Each eyepiece needs a ring that holds the eye lens and screws in and out to suit the user's sight, from -8 to +5 dioptres. Four per microscope: 1,800 a year.

Datum is the shoulder on which the eyepiece's barrel sits; z points to the eye. The barrel has a 24 x 2 thread from z -15 to 1.6, then a 34 mm bore to its end at z 15. A 2 mm pin is pressed into that bore at z 12 after the ring is in, and stands 1 mm proud inside it. It should stop the ring from coming out.

The lens is 24.95 mm across, 16 thick, focal length 20, and is cemented in. Its inner face belongs at z 23.7, and the image, 18 mm wide, lies at z 9. A rubber eyecup with a 29.2 mm bore pushes on at the eye's end. The setting must not drift when touched, and the inside mustn't reflect.

With a focal length of 20 mm, one dioptre is 20² / 1,000 = 0.4 mm. The range is therefore 3.2 mm inward and 2 mm outward, or 2.6 turns of the 2 mm thread.

Both stops are turned into the ring. The grip's shoulder at z 18.2 meets the barrel after 3.2 mm; a collar, its top at z 9, meets the pin after 2 mm. The collar is 33.94 mm, so it also guides the ring in the 34 mm bore. A groove in it takes a greased O-ring, whose drag holds the setting.

Inside, an 18 mm bore ends at z 9 and frames the image there. It widens to 22 mm, then to 25 mm at z 23.7, where the lens rests. The thinnest wall, 1.6 mm, is at the thread's undercut.

The grip is 41 mm across, and a 30 mm spigot stretches the eyecup. Turned 6061, anodised black, is light and keeps reflections down.

The part in FreeCAD (millimetres):

```python
"""Dioptre ring."""

import FreeCAD as App
import Part
from FreeCAD import Vector

STEREO_BASE = 22
PRISM = 16
GLASS_INDEX = 1.517
TUBE_TOP = 68
EYE_PIVOT = (17, 72)
HINGE_MODULE = 1
HINGE_TEETH = 32
HINGE_RISE = 45
HINGE_SPAN = HINGE_MODULE * HINGE_TEETH
HINGE_LINK = App.Placement(Vector(0, EYE_PIVOT[1], 47), App.Rotation(Vector(1, 0, 0), HINGE_RISE)) * App.Placement(Vector(0, -HINGE_SPAN / 2, 0), App.Rotation())
UPPER_HINGE = HINGE_LINK.multVec(Vector(0, HINGE_SPAN / 2, 0))
PORRO_X = 37
EYE_ARM = 32
RHOMBOID = 18
EYEPIECE_Z = 49
TUBE_F, EYE_F, TUBE_LENS_T, EYE_LENS_T = 170, 20, 4, 16
IN_GLASS = (TUBE_LENS_T + EYE_LENS_T) / 2 + 3 * PRISM + HINGE_SPAN + RHOMBOID + EYE_ARM
IN_AIR = 2 * PORRO_X - STEREO_BASE / 2 - EYE_PIVOT[0] - 1.5 * PRISM + TUBE_TOP - UPPER_HINGE.z + EYEPIECE_Z - RHOMBOID
EYE_LENS_Z = round(TUBE_F + EYE_F - IN_GLASS / GLASS_INDEX - IN_AIR, 1)
IMAGE_Z = round(EYE_LENS_Z + EYE_LENS_T / 2 / GLASS_INDEX - EYE_F, 1)
DIOPTRE_THREAD = 24
DIOPTRE_TRAVEL = (-3.2, 2)
DIOPTRE_BORE = 34
BARREL_L = 15
DIOPTRE_PIN = Vector(0, 16, 12)


def bore(shape, d, start, end):
    return shape.cut(Part.makeCylinder(d / 2, end - start, Vector(0, 0, start)))


def spin(points):
    outline = [Vector(x, 0, z) for x, z in points]
    face = Part.Face(Part.makePolygon(outline + outline[:1]))
    return face.revolve(Vector(0, 0, 0), Vector(0, 0, 1), 360)


def lead_in(shape, d, size, z):
    """A chamfer at the mouth of a bore that opens upward at z."""
    return shape.cut(Part.makeCone(d / 2, d / 2 + size, size, Vector(0, 0, z - size)))


r, collar, neck, stop, shoulder = DIOPTRE_THREAD / 2, DIOPTRE_BORE / 2 - 0.03, 15.7, DIOPTRE_PIN.z - 1 - DIOPTRE_TRAVEL[1], BARREL_L - DIOPTRE_TRAVEL[0]
cell = spin([(0, -10), (r - 1, -10), (r, -9), (r, 2), (r - 1.4, 2), (r - 1.4, 5), (collar, 5), (collar, 6), (neck, 6), (neck, 8), (collar, 8), (collar, stop), (neck, stop), (neck, shoulder),
             (20.5, shoulder), (20.5, 28), (19, 30), (19, 35), (15, 36), (15, 42), (0, 42)])
cell = bore(cell, 18, -10, IMAGE_Z)  # the field stop
cell = bore(cell, 22, IMAGE_Z, 42)
cell = bore(cell, 25, EYE_LENS_Z, 42)
cell = lead_in(cell, 25, 0.5, 42)

result = cell.removeSplitter()
Part.show(result)
```
